The operator's manual travels in a plastic holder on the front of a steel fuel tank. Something must join the two.

- Tank wall: 3 mm mild steel, flat, 252 mm wide and about 700 mm high. It must not be pierced.
- Holder: a box 220 mm wide, 260 mm high and 42 mm deep. The mounting plate in its back is 4 mm thick, 60 mm wide and 318 mm high, and stands out 29 mm above and below the box. It has two M6 clearance holes on its middle line, 290 mm apart.
- The holder comes with M6 x 12 screws, and must come off with a wrench.
- Load: under 2 kg, with the machine's vibration.
- Rain, diesel and chips.
- Quantity: 120 a year.

The tank wall is too thin to tap and must stay whole, so the threads need metal of their own. I weld a flat strip of S235 to the wall, the same steel as the tank, and tap it M6 in two places, 290 mm apart.

The screw decides the thickness. Of its 12 mm, 4 lie in the holder's back and 8 go into the strip. At 10 mm thick, the strip gives all 8 a thread and leaves 2 mm before the tank.

The outline follows the holder's mounting plate, 60 x 318 mm with 8 mm corners, so the plastic is supported over its whole length and no edge stands out beyond it. It is laser cut, then drilled and tapped.

The part in CadQuery (millimetres):

```python
"""Holder rail."""

import cadquery as cq

FRAME_T = 10
HOLDER_BOLTS = (-145, 145)

result = (
    cq.Workplane("XY")
    .rect(60, HOLDER_BOLTS[1] - HOLDER_BOLTS[0] + 2 * 14)
    .extrude(-FRAME_T)
    .edges("|Z")
    .fillet(8)
    .faces(">Z")
    .workplane(origin=(0, 0, 0))
    .pushPoints([(0, z) for z in HOLDER_BOLTS])
    .hole(6)
)
```
